Design the box that holds the oil bath round a vacuum pump's works, at up to 80 °C and rated for 0.5 bar; we build 2,400 pumps a year. In mm from the shaft's axis at the block's rear face, it seals on a 2 mm O-ring laid in the block, 140 wide from y = −86 to 105, meets M6 threads at (±77, −79) and (±77, 103), and encloses works 118 wide, from y = −76 to 92 and 197 long (192 above y = 30), while cooling air blows rearward outside x = ±74, from y = −63 to 88. It takes a G3/4 filler plug on top at x = 40, 177 behind the face, over a hole in the baffle, a G3/4 exhaust nozzle and drain plug, each with a 26 × 2 O-ring, and a 40 × 4 sight glass between two 2 mm gaskets, under a bezel with four M4 screws on a circle of 54, for levels at y = 69 and 77; skids lie below y = −90.

A deep room with fins and bosses, 2,400 times a year, suits gravity die casting in A356. It is cast mouth down, with slides for the fins and the top, and the sealing faces and ports are machined.

The walls are 4 mm with 1° of draft. The largest, taken as a plate held at its edges, sees 0.34 × 0.05 × 183² / 4² ≈ 36 MPa at 0.5 bar; a pressure test must confirm it.

Twelve fins a side lie along the air stream and about triple the side's surface: (2 × 15 + 12) / 14.25 ≈ 3. Their tips are 3.4 mm thick so that they fill. Beside the air openings the flange narrows to 148 mm and leaves them free.

The roof is sunk 12 mm round the port bosses, which keeps it near 4 mm. The drain lies level with the floor at the rear. The draft raises that end by 3.5 mm, so a little oil stays until the front is lifted.

The part in CadQuery (millimetres):

```python
"""Oil box."""

from math import cos, radians, sin, tan
import cadquery as cq

BACK = (0, 0, 1)
UP = (0, 1, 0)
RIGHT = (1, 0, 0)
SIDES, DRILL_POINT = (1, -1), 0.3


def pairs(*places):
    """Each place and its mirror image across the pump's middle."""
    return [(s * x, *rest) for x, *rest in places for s in SIDES]


def ring(radius, count, start=0, centre=(0, 0)):
    turns = [radians(start + 360 * k / count) for k in range(count)]
    return [(centre[0] + radius * cos(a), centre[1] + radius * sin(a)) for a in turns]


HALF_WIDTH = 85
BASE = -90
TOP = 117
CORNER_R = 11
PORT_D = 26.44
PORT_LEAD = 3
PORT_SEAT_D = 32
GLAND_DEPTH = 1.6
WAIST = 74
BOX_SCREWS = pairs((77, -79), (77, 103))
GASKET_SET = 1.6
BOX_L = 203
BOX_X = 70
BOX_FLOOR = -82
BOX_ROOF = 101
BOX_WALL = 4
BOX_DRAFT = 1
EAR_T = 16
FLANGE_T = 5
FIN_TOP, FIN_PITCH, FINS, FIN_END, LOW_FIN_END, TRAY_DEPTH = 89.5, 14.25, 12, 199, 157, 12
FILLER_AT, OUTLET_AT, DRAIN_AT = (40, TOP, 177), (-40, TOP, 177), (0, -65, BOX_L + 8)
SIGHT_AT = (0, 72, BOX_L + 8)
GLASS_D = 40
GLASS_T = 4
WINDOW_D = 30
BEZEL_R = 27
GLASS_ROOM = GLASS_T + 2 * GASKET_SET


def core_pins(part, pins, stock):
    """Cuts the holes that pins in the die leave, with 3.5 degrees of draft."""
    for places, out, d, depth in pins:
        for p in places:
            mouth = cq.Vector(*p) + cq.Vector(*out) * stock
            part = part.cut(cq.Solid.makeCone(d / 2, d / 2 - 0.061 * depth, depth, mouth, cq.Vector(*out) * -1))
    return part


def port_holes(part, face, places, depth):
    """Cuts the seal seat, the lead-in and the G3/4 thread of each port."""
    for d, deep in ((PORT_SEAT_D, GLAND_DEPTH), (27, PORT_LEAD), (PORT_D, depth)):
        part = part.cut(face.pushPoints(places).circle(d / 2).extrude(-deep))
    return part


def symmetric(right):
    return cq.Sketch().polygon([*right, *[(-x, y) for x, y in right[::-1]], right[0]])


BEZEL_SCREWS = ring(BEZEL_R, 4, 45, SIGHT_AT)
BOX_PINS = [([FILLER_AT, OUTLET_AT], UP, 22, 22), ([DRAIN_AT], BACK, 22, 15), ([SIGHT_AT], BACK, WINDOW_D + 1.5, 14)]


def oil_room(stock):
    mouth = cq.Sketch().rect(2 * (BOX_X - BOX_WALL), BOX_ROOF - BOX_FLOOR).vertices().fillet(8).reset()
    return (
        cq.Workplane("XY", origin=(0, (BOX_ROOF + BOX_FLOOR) / 2, -stock))
        .placeSketch(mouth)
        .extrude(BOX_L - BOX_WALL + stock, taper=BOX_DRAFT)
        .faces(">Z").edges().fillet(2)
    )


def oil_tray():
    """The tray in the top of the box, which slopes with the draft."""
    slope = radians(BOX_DRAFT)
    depth = TRAY_DEPTH + 1
    corners = [(BOX_X - 4.5, FLANGE_T), (4.5 - BOX_X, FLANGE_T), (8 - BOX_X, BOX_L - 4.5), (BOX_X - 8, BOX_L - 4.5)]
    rim = cq.Wire.makePolygon([cq.Vector(x, y, 0) for x, y in corners], close=True)
    rim = rim.fillet2D(5, rim.Vertices())
    floor = rim.offset2D(-depth * tan(radians(5)), "intersection")[0].moved(cq.Location((0, 0, depth)))
    tray = cq.Workplane(obj=cq.Solid.makeLoft([rim, floor])).faces(">Z").edges().fillet(2)
    down = cq.Plane(origin=(0, TOP + cos(slope), sin(slope)), xDir=RIGHT, normal=(0, -cos(slope), -sin(slope)))
    return tray.val().moved(cq.Location(down))


def fin(start, end):
    reach = HALF_WIDTH - BOX_X + BOX_WALL - 0.2
    draft = 2 * reach * tan(radians(3))
    return (
        cq.Workplane("YZ", origin=(BOX_X - BOX_WALL + 0.2, 0, (start + end) / 2))
        .rect(5.4, end - start)  # tips 3.4 thick, so that they fill in the die
        .workplane(offset=reach)
        .rect(5.4 - draft, end - start - draft)
        .loft()
        .faces(">X").edges().filter(lambda e: e.Length() > 100).fillet(1.4)
    )


def oil_box_casting(stock=1.1):
    low_fin = FIN_TOP - (FINS - 1) * FIN_PITCH
    body = cq.Sketch().rect(2 * BOX_X, TOP - BOX_FLOOR + BOX_WALL).vertices("<Y").fillet(12).reset()
    part = (
        cq.Workplane("XY", origin=(0, (TOP + BOX_FLOOR - BOX_WALL) / 2, 0))
        .placeSketch(body)
        .extrude(BOX_L, taper=BOX_DRAFT)
        .edges()
        .filter(lambda e: e.Center().z > BOX_L - 0.1 or (e.Center().y > BOX_ROOF and e.Length() > 150))
        .fillet(2)
    )

    # with an ear at each corner
    flange = symmetric([(BOX_X - 12, BASE + 0.5), (HALF_WIDTH, BASE + 1.5), (HALF_WIDTH, low_fin), (WAIST, low_fin + 1), (WAIST, FIN_TOP - 1), (HALF_WIDTH, FIN_TOP), (HALF_WIDTH, TOP)])
    flange = flange.vertices(">Y").fillet(CORNER_R).reset()
    part = part.union(cq.Workplane("XY", origin=(0, 0, -stock)).placeSketch(flange).extrude(FLANGE_T + stock))
    ears = (
        flange.copy()
        .rect(2 * BOX_X - 6, 300, mode="s")
        .push([(0, (FIN_TOP + low_fin) / 2)])
        .rect(300, FIN_TOP - low_fin - 2, mode="s")
        .reset()
    )
    part = part.union(cq.Workplane("XY", origin=(0, 0, FLANGE_T)).placeSketch(ears).extrude(EAR_T - FLANGE_T, taper=2))

    part = part.cut(oil_tray())
    for x, y, z in (FILLER_AT, OUTLET_AT):
        part = part.union(cq.Solid.makeCone(24.5, 22, 18.5, cq.Vector(x, y + stock - 18.5, z), cq.Vector(*UP)))
    # the drain lies level with the floor, and its boss runs on as a keel
    part = part.union(cq.Solid.makeCone(22.5, 18.5, DRAIN_AT[2] + stock, cq.Vector(*DRAIN_AT[:2], 0), cq.Vector(*BACK)))

    sight = (
        cq.Sketch()
        .push([SIGHT_AT[:2]]).circle(GLASS_D / 2 + 5).reset()
        .push(BEZEL_SCREWS).circle(5.5).reset()
        .clean()
    )
    part = part.union(
        cq.Workplane("XY", origin=(0, 0, BOX_L - 1)).placeSketch(sight).extrude(SIGHT_AT[2] - BOX_L + 1 + stock, taper=3)
    )

    part = part.cut(oil_room(stock))
    for x, y in BEZEL_SCREWS:
        part = part.union(cq.Solid.makeCone(4.5, 5.2, 9, cq.Vector(x, y, BOX_L - 10), cq.Vector(*BACK)))
    part = core_pins(part, BOX_PINS, stock)

    fins = cq.Workplane("XY")
    for k in range(FINS):
        start = EAR_T - 8 if k in (0, FINS - 1) else EAR_T + 1
        one = fin(start, LOW_FIN_END if k == FINS - 1 else FIN_END)
        for turn in (0, 180):
            fins.add(one.rotate((0, 0, 0), (0, 0, 1), turn).translate((0, FIN_TOP - k * FIN_PITCH, 0)))
    part = part.union(fins)
    return (
        part.edges()
        .filter(lambda e: e.Length() > 120 and BOX_X - 3 < abs(e.Center().x) < BOX_X and low_fin + 4 < e.Center().y < FIN_TOP - 4)
        .fillet(1.5)
    )


# The front, the top and the back are milled
part = oil_box_casting().intersect(
    cq.Workplane("XY", origin=(0, TOP - 300, 0)).box(300, 300, DRAIN_AT[2], centered=(True, False, False))
)

# Screws to the block
part = part.cut(cq.Workplane("XY").pushPoints(BOX_SCREWS).circle(6.6 / 2).extrude(EAR_T))

# Filler and outlet
part = port_holes(part, cq.Workplane("ZX", origin=(0, TOP, 0)), [(z, x) for x, _, z in (FILLER_AT, OUTLET_AT)], 20)

# Drain
back = cq.Workplane("XY", origin=(0, 0, DRAIN_AT[2]))
part = port_holes(part, back, [DRAIN_AT[:2]], DRAIN_AT[2] - BOX_L + BOX_WALL)

# Seat of the sight glass
part = part.cut(back.pushPoints([SIGHT_AT[:2]]).circle((GLASS_D + 1) / 2).extrude(-GLASS_ROOM))

# Bezel screws, M4; the tap drill runs on three pitches
pilot, run_on = (4 - 0.7) / 2, 10.5 + 3 * 0.7
bezel_hole = (
    cq.Workplane("XZ")
    .polyline([(0, 0), (2, 0), (2, -10.5), (pilot, -10.5), (pilot, -run_on), (0, -run_on - DRILL_POINT * 2 * pilot)])
    .close()
    .revolve(360, (0, 0, 0), (0, 1, 0))
)
for x, y in BEZEL_SCREWS:
    part = part.cut(bezel_hole.translate((x, y, SIGHT_AT[2])))

result = part
```
